A camera on an indoor vehicle reads codes on the floor through a window in the base plate. It needs a mount that lets a fitter set its focus.

Datum: the camera's front face, on its centreline, at the base plate's top.
- Camera: 50 mm wide, 50 mm long, 45 mm high, 180 g. Its middle is nominally 70 mm up.
- Its front face has two M4 threads at mid-height, 15 mm to each side.
- Focus: at least 5 mm up and down, then locked.
- The base plate has two M4 threads, 15 mm to each side and 22 mm ahead of the face.
- Another unit's foot begins 46 mm ahead of the face.
- The picture must not shake as the wheels cross floor joints.
- Yearly need: 200.

To hold the camera by its front face above a flat plate, one fold is enough. The bracket is 3 mm S235, laser-cut, folded and zinc-plated, and as wide as the camera.

Focus is set in the upright. Two vertical slots, 16 mm long and 4.5 mm wide, let the screws move 5.75 mm each way from the nominal height. With two screws side by side, the camera can also be squared before they are tightened.

The foot runs 32 mm forward, away from the window, and stops 14 mm short of the next unit. The upright is 88 mm tall, which leaves 10 mm above the slots.

As a strip 50 × 3 mm loaded 70 mm up, it has a stiffness of about 200 N/mm. With the 180 g taken at the screws, that is around 170 Hz on a rigid base.

CAD program (build123d, mm):

```python
"""Reader bracket."""

from build123d import *

UP = (0, 0, 1)
RIGHT = (1, 0, 0)
AHEAD = (0, 1, 0)
SIDES = (-1, 1)  # left, right
HANGING = (Align.CENTER, Align.CENTER, Align.MAX)


def place(x, y, z, way=UP, side=None):
    """A place whose z axis points along way and whose x axis points along side."""
    return Location(Plane((x, y, z), x_dir=side or (AHEAD if abs(way[0]) > 0.9 else RIGHT), z_dir=way))


def level(points, z):
    """Places on a face that looks up."""
    return [Pos(x, y, z) for x, y in points]


CLEAR = {2.5: 2.9, 3: 3.4, 4: 4.5, 5: 5.5, 6: 6.6, 8: 9, 12: 13.5}
CLEARANCE = 25  # floor to base plate
BASE_T = 5
FLOOR = CLEARANCE + BASE_T
BRACKET_T = 3
READER = (50, 50, 45)
READER_Z = 100
READER_SCREWS = [(s * 15, 0) for s in SIDES]
READER_FOOT_HOLES = [(s * 15, 22) for s in SIDES]


def outline(points):
    """A face in the XY plane; a point's third number rounds that corner."""
    face = Face(Wire.make_polygon([p[:2] for p in points]))
    for x, y, radius in (p for p in points if len(p) > 2):
        face = face.fillet_2d(radius, [face.vertices().sort_by_distance((x, y, 0))[0]])
    return face if face.normal_at().Z > 0 else -face


def folded(points, thickness, radius=None):
    """The section of a folded sheet: points follow one of its faces, and the metal lies to their left. radius is the folds' inside radius."""
    radius = radius or thickness
    line = [Vector(p) for p in points]
    ways = [(b - a).normalized() for a, b in zip(line, line[1:])]
    near, far = [], []
    for k, point in enumerate(line):
        before, after = ways[max(k - 1, 0)], ways[min(k, len(ways) - 1)]
        across = point + Vector(-before.Y - after.Y, before.X + after.X) * (thickness / (1 + before.dot(after)))
        turn = before.cross(after).Z
        radii = ((), ()) if abs(turn) < 1e-6 else ((radius + thickness,), (radius,))[:: 1 if turn > 0 else -1]
        near.append((point.X, point.Y, *radii[0]))
        far.append((across.X, across.Y, *radii[1]))
    return outline(near + far[::-1])


def holes(places, diameter, depth):
    """Holes that go depth into the face at each place."""
    with Locations(*places):
        Cylinder(diameter / 2, depth, align=HANGING, mode=Mode.SUBTRACT)


with BuildPart() as bracket:
    extrude(Plane.YZ * folded([(0, READER_Z - FLOOR + 18), (0, 0), (32, 0)], BRACKET_T), READER[0] / 2, both=True)
    with BuildSketch(Plane(place(0, 0, READER_Z - FLOOR, AHEAD))):  # slots set the reader's focus
        with Locations(*READER_SCREWS):
            SlotOverall(16, CLEAR[4], rotation=90)
    extrude(amount=BRACKET_T, mode=Mode.SUBTRACT)
    holes(level(READER_FOOT_HOLES, BRACKET_T), CLEAR[4], BRACKET_T)

result = bracket.part
```
